A portal stands on a wider vehicle body, leaving a step 120 mm wide beside each post. This piece props the post sideways and covers the step with a slope. Its datum is the corner where the post's window side, the portal's flank and the deck meet. The post takes M5 screws on its window side, 22 mm in from the flank, 70 and 128 mm up. The body has an M5 thread 98 mm out from the flank and 18 mm into the window. Beside the post, the flank's sheet leaves an opening 129 mm long and 153 mm high to be covered. Behind the slope hangs a cable-tie strip with M4 threads 112 mm apart. The gantry pushes sideways with 150 N, 717 mm above the deck. Rain and knocks are usual; 20 a year.

Prop and cover can be one sheet: a gusset in the post's plane, with a foot folded one way and the sloping face the other, and a cheek folded in from the face's far edge. All three bends are right angles, so one laser-cut blank and a press brake make it. The cheek is bent before the face is turned from the gusset, which reaches 122 mm in and would then stand in the punch's way. The sheet is 4 mm steel S355MC: 5052 aluminium bends well, but at 3 mm it is too weak in the foot, as the next sum shows. Steel rusts where knocks chip the paint, so powder coating over a zinc-rich primer finishes it.

If the brace took the whole push, the foot screw would see 150 x 717 / 120 = 896 N. In 3 mm aluminium, that bends the 75 mm wide foot 16.5 mm from the gusset. The screw sits only 7.4 mm from the foot's end, so about 16.5 + 7.4 = 24 mm of that width works: 14,800 x 6 / (24 x 9) = 411 MPa at 3 mm thickness, over twice that sheet's yield of about 190. Such a foot would yield at about half the push. The 4 mm steel, bent to an inside radius of 3 mm, holds it: 896 x 16 x 6 / (23.4 x 16) = 230 MPa, under a yield of 355.

The face climbs 150 mm over the 120 mm step and is 130 mm wide, which screens the opening from straight outside but for gaps of about 3 mm at the side and 10 mm at the top. Without the cheek, the slope's far end, away from the gusset, would be open: a triangle about 117 mm wide and 145 mm high would let rain and fingers in behind it. The cheek fills it to 2 mm from the deck and 1 mm from the flank. Below the bend, a 10 mm lip carries the face down toward the deck. It stops short of the gusset and the cheek, and the notch of 6 mm left at each end is too narrow for a finger. Holes of 6.6 mm for the M5 screws allow for the welded body's tolerance, and two 4.5 mm holes hold the cable strip.

The part in OpenSCAD (millimetres):

```openscad
// Plain brace.

$fn = 96;
eps = 0.01;

CLEAR_4 = 4.5;
CLEAR_6 = 6.6;
SHEET = 2;
TUBE = 40;
HALF = 398;
RAIL_Y = HALF - TUBE / 2;
PROFILE = 40;
PORTAL_HALF = 280;
UPRIGHT_Y = PORTAL_HALF - SHEET - PROFILE / 2;

// Steel S355MC: in 3 mm aluminium the foot would yield
t = 4;
r = 3;
width = 130;
run = 120;
rise = 150;
back = 42;
foot = 33;
foot_screw = 18;
screws = [70, 128];
rail = [104, 56];

length = norm([run, rise]);
bend = t + r;
slope = atan2(rise, run);
inset = bend * (1 + cos(slope)) / sin(slope);
toe = -run + inset;
low = inset - length / 2;
high = length / 2 - 7;
crest_y = -run / 2 + high * cos(slope) + bend * sin(slope);
crest_z = rise / 2 + high * sin(slope) - bend * cos(slope);
flange = -bend - 0.001;
lip = [bend + 3, width - bend - 3];  // clear of both bends

function xy(p) = [p[0], p[1]];
function unit(v) = v / norm(v);

// The points of an arc of radius r in the corner p between a and b
function arc(a, p, b, r) =
    let (
        u = unit(a - p),
        v = unit(b - p),
        half = acos(u * v) / 2,
        sweep = 180 - 2 * half,
        centre = p + unit(u + v) * r / sin(half),
        from = p + u * r / tan(half) - centre,
        to = p + v * r / tan(half) - centre,
        n = ceil($fn * sweep / 360)
    )
    [for (i = [0 : n])
        centre + (from * sin(sweep * (1 - i / n)) + to * sin(sweep * i / n)) / sin(sweep)];

// A corner is [u, v], or [u, v, radius] if it is round
module outline(corners) {
    n = len(corners);
    polygon([
        for (i = [0 : n - 1])
            let (p = corners[i])
            each len(p) > 2
                ? arc(xy(corners[(i + n - 1) % n]), xy(p), xy(corners[(i + 1) % n]), p[2])
                : [p]
    ]);
}

module prism(corners, depth) {
    linear_extrude(depth) outline(corners);
}

// u = y and v = z, facing +x
module across_x(x) {
    translate([x, 0, 0]) rotate([90, 0, 90]) children();
}

// u = x and v = z, facing -y
module across_y(y) {
    translate([0, y, 0]) rotate([90, 0, 0]) children();
}

// Halfway up the slanted face, at the gusset's edge: x along the vehicle, y up the slope, z out of it
module brace_slope() {
    translate([-t, -run / 2, rise / 2]) rotate([slope, 0, 0]) children();
}

module hole(d, depth) {
    translate([0, 0, -depth - eps]) cylinder(d = d, h = depth + 2 * eps);
}

module gusset() {
    across_x(-t)
        prism([[toe, bend], [back, bend, 3], [back, crest_z, 3], [crest_y, crest_z]], t);
}

module foot_flange() {
    across_y(-30)
        prism([
            [-foot, 0], [0, 0, bend], [0, bend + 2],
            [-t, bend + 2], [-t, t, r], [-foot, t]
        ], -30 - toe);
}

module slanted_face() {
    brace_slope() translate([0, high, 0]) rotate([90, 0, 0])
        prism([
            [width, flange], [width, 0, bend], [0, 0, bend], [0, flange],
            [t, flange], [t, -t, r], [width - t, -t, r], [width - t, flange]
        ], high - low);
}

// The cheek closes the slope's far end, 2 above the deck
module cheek() {
    across_x(width - 2 * t)
        prism([
            [toe - (bend - 2) * run / rise, 2, 2],
            [crest_y, 2],
            [crest_y, crest_z]
        ], t);
}

module slope_lip() {
    brace_slope() translate([0, 0, -t])
        prism([
            [lip[0], low - 10, 2], [lip[1], low - 10, 2],
            [lip[1], low + 1], [lip[0], low + 1]
        ], t);
}

difference() {
    union() {
        gusset();
        foot_flange();
        slanted_face();
        cheek();
        slope_lip();
    }

    // The cheek and its bend are trimmed 1 short of the flank
    translate([width / 2, -1, 0]) cube([width, back + 1, rise]);

    for (z = screws)
        translate([0, PORTAL_HALF - UPRIGHT_Y, z]) rotate([0, 90, 0]) hole(CLEAR_6, t);

    translate([-foot_screw, PORTAL_HALF - RAIL_Y, t]) hole(CLEAR_6, t);

    // Two holes for the cable-tie strip
    for (side = [-1, 1])
        brace_slope() translate([rail[0] + t, side * rail[1], 0]) hole(CLEAR_4, t);
}
```
